The last gear of a toy car's drive sits on its rear axle and turns both wheels. It also helps to keep the axle from sliding sideways.

Distances are along the axle, from the gearbox's inner wall:
- The axle has a 3.8 mm collar from 8.2 to 7.3 mm. Next to it, a knurled seat of 2.7 mm runs from 7.3 to 4.8 mm. The rest of the body is 2.5 mm.
- The gear goes on from the wall's side, against the collar.
- Driving gear: acetal, 46 teeth, module 0.5, 20°, profile shift -0.3, tip diameter 23.85 mm, from 4.55 to 7.05 mm. Centre distance 18.05 mm, with 0.05 mm of play included.
- The well's floor lies 7.8 mm below the axle's axis.
- About 0.5 mm of axle end play is wanted between this wall and the outer one, whose face is at 8.4 mm. Both walls are ABS and thicken slightly downward: 2 mm below the axle's axis each face stands 0.09 mm further in.
- Stall torque 3.6 mN m; speed up to 217 rpm.

The maker fits 100,000 a year.

The centre distance gives 26 teeth with a shift of +0.3. The tip radius is then 7.15 mm, which clears the floor by 0.65 mm. PA6 runs against the acetal driver, so the mesh has unlike plastics. At stall the teeth carry 3.6/6.5 = 0.55 N.

The rim is 3 mm wide against the driver's 2.5 mm, which covers part of the axle's sideways float. A 1.3 mm web keeps the moulding flat.

The bore of 2.67 mm slides over the 2.5 mm body and grips only on the knurled seat. The collar sets its place, so pressing needs no gauge.

A 4.4 mm hub runs on toward the wall, for a total length of 6.8 mm. It stops 0.5 mm short of the wall's top edge and acts as the axle's thrust face on that side. With 0.2 mm behind the collar, and 0.09 mm less at each wall, the axle has 0.52 mm of end play. This saves a separate spacer, and the rubbing area on the ABS stays small.

The model, in FreeCAD:

```python
"""Axle gear. Its hub runs on to the inner bearing wall, and with the axle's collar sets the end play.

Z runs along the axle, with 0 on that wall's face. The gear lies on the negative side, so the brief's distances have a minus here.
"""

import FreeCAD as App
import Part
from FreeCAD import Vector
from math import acos, cos, pi, radians, sin, tan

round_draft = 0.8
lead_in = 0.3
gear_seat_d = 2.7
press_bite = 0.03
module = 0.5
pressure_angle = 20
shift = 0.3
backlash = 0.04
long_tooth = 0.15  # more addendum on the large gears keeps the contact ratio over 1 when the seats are slack
dedendum = 1.4  # the small gears' roots are deeper by long_tooth, so that every tip clears by 0.25
axle_teeth = 26
axle_gear_face = 3
gear_web = 1.3
gear_rim = 1.3
gear_hub_d = 4.4
second_mesh_z = -5.8
axle_gear_z = second_mesh_z - axle_gear_face / 2
axle_hub_top = -0.5  # leaves the rear axle its end play low down between the drafted walls


def slope(angle):
    return tan(radians(angle))


def turned(profile):
    """A round feature about a vertical axis, from (diameter, z) pairs."""
    points = [Vector(0, 0, profile[0][1])]
    points += [Vector(d / 2, 0, z) for d, z in profile]
    points += [Vector(0, 0, profile[-1][1]), points[0]]
    return Part.Face(Part.makePolygon(points)).revolve(Vector(0, 0, 0), Vector(0, 0, 1), 360)


def opened(d, length):
    """A diameter after a length of draft."""
    return d + 2 * length * slope(round_draft)


def bore(d, low, high):
    """A through hole with a lead-in at both mouths."""
    return turned([(d + 2 * lead_in, low), (d, low + lead_in), (d, high - lead_in), (d + 2 * lead_in, high)])


def root_radius(teeth, shifted):
    return module * (teeth / 2 - dedendum + shifted - (long_tooth if shifted > 0 else 0))


def gear_outline(teeth, shifted, z):
    """Involute teeth at height z, with a tooth on +X."""
    alpha = radians(pressure_angle)
    pitch = module * teeth / 2
    base, root, tip = pitch * cos(alpha), root_radius(teeth, shifted), pitch + module * (1 + shifted + (long_tooth if shifted < 0 else 0))
    involute = lambda r: tan(acos(base / r)) - acos(base / r)
    half = lambda r: (module * (pi / 2 + 2 * shifted * tan(alpha)) - backlash) / (2 * pitch) + involute(pitch) - involute(max(r, base))
    start = max(base, root)
    flank = [start, start + 0.4 * (tip - start), tip]
    polar = lambda r, a: Vector(r * cos(a), r * sin(a), z)
    arc = lambda points: Part.Arc(*points).toShape()
    edges = []
    for k in range(teeth):
        middle, step = 2 * pi * k / teeth, 2 * pi / teeth
        if root < base:
            edges.append(Part.makeLine(polar(root, middle - half(root)), polar(base, middle - half(base))))
        edges.append(arc([polar(r, middle - half(r)) for r in flank]))
        edges.append(arc([polar(tip, middle + a) for a in (-half(tip), 0, half(tip))]))
        edges.append(arc([polar(r, middle + half(r)) for r in reversed(flank)]))
        if root < base:
            edges.append(Part.makeLine(polar(base, middle + half(base)), polar(root, middle + half(root))))
        edges.append(arc([polar(root, middle + a) for a in (half(root), step / 2, step - half(root))]))
    return Part.Face(Part.Wire(edges))


def webbed_gear(teeth, shifted, low, high):
    """A toothed rim on a thin web, from height low to high."""
    inner = root_radius(teeth, shifted) - gear_rim
    depth = (high - low - gear_web) / 2
    gear = gear_outline(teeth, shifted, low).extrude(Vector(0, 0, high - low))
    for z in (low, high - depth):
        gear = gear.cut(Part.makeCylinder(inner, depth, Vector(0, 0, z)))
    return gear


def gear_hub(low, middle, high):
    return turned([(gear_hub_d, low), (opened(gear_hub_d, max(high - middle, middle - low)), middle), (gear_hub_d, high)])


gear = webbed_gear(axle_teeth, shift, axle_gear_z, axle_gear_z + axle_gear_face)
gear = gear.fuse(gear_hub(axle_gear_z, second_mesh_z, axle_hub_top)).removeSplitter()
gear = gear.cut(bore(gear_seat_d - press_bite, axle_gear_z, axle_hub_top))

result = gear
Part.show(result)
```
